Low down between the two sides of a drone's landing gear, one member ties them together and carries the spray pump.

Two sockets face each other, of 16.2 mm bore and 20 mm deep, with their stops 352.9 mm apart. Each has a vertical 3.4 mm hole, 11 mm from its stop. Two clamps of 16.1 mm bore sit 22 mm to either side of the middle and carry 0.5 kg of pump and fittings, which is 15 N in a hard landing. The same landing spreads the legs and pulls on this member with about 176 N. To change the spray tank, one gear side must come off its end. It is splashed with crop spray. There is one per aircraft, 80 a year.

Sockets and clamps call for a 16 mm round, and a tube saves weight. I take 6061-T6 with a 1.5 mm wall, sawn to 352.9 mm and anodised.

Both loads are small for it. The pump bends the middle with 7.5 N x 154 mm = 1.2 N m, or 5 MPa. The 176 N pull gives 3 MPa across the section with the holes. The highest figure is at the end bolts, where an M3 bolt bears on two walls: 176 / (2 x 3 x 1.5) = 20 MPa.

A 3.4 mm hole goes through both walls 11 mm from each end, so a through bolt holds each socket. With bolts and no adhesive, one gear side pulls off when its bolt is out. The two holes are drilled in one jig, because a twist between them would twist the gear.

The model, in CadQuery:

```python
"""Cross tube, drawn standing on one end: its axis is z, from z = 0, and its bolt holes run along x, which is vertical on the drone."""

from math import radians, sin
import cadquery as cq

CLEAR = {3: 3.4, 4: 4.5, 5: 5.5}
GEAR_D, GEAR_WALL = 16, 1.5
SKID_X = 222
LEG_LEAN = 20
LEAN_SIN = sin(radians(LEG_LEAN))
RAIL_UP = 104
RAIL_X = SKID_X - RAIL_UP * LEAN_SIN
TEE_SEAT = 10
TEE_PIN_Z = 21
CROSS_L = 2 * (RAIL_X - TEE_SEAT)


d = GEAR_D
wall = GEAR_WALL
length = CROSS_L
holes = [(0, z) for z in (TEE_PIN_Z - TEE_SEAT, length - TEE_PIN_Z + TEE_SEAT)]

bolts = cq.Workplane("YZ").pushPoints(holes).circle(CLEAR[3] / 2).extrude(d, both=True)

result = (
    cq.Workplane("XY")
    .circle(d / 2)
    .circle(d / 2 - wall)
    .extrude(length)
    .cut(bolts)
)
```
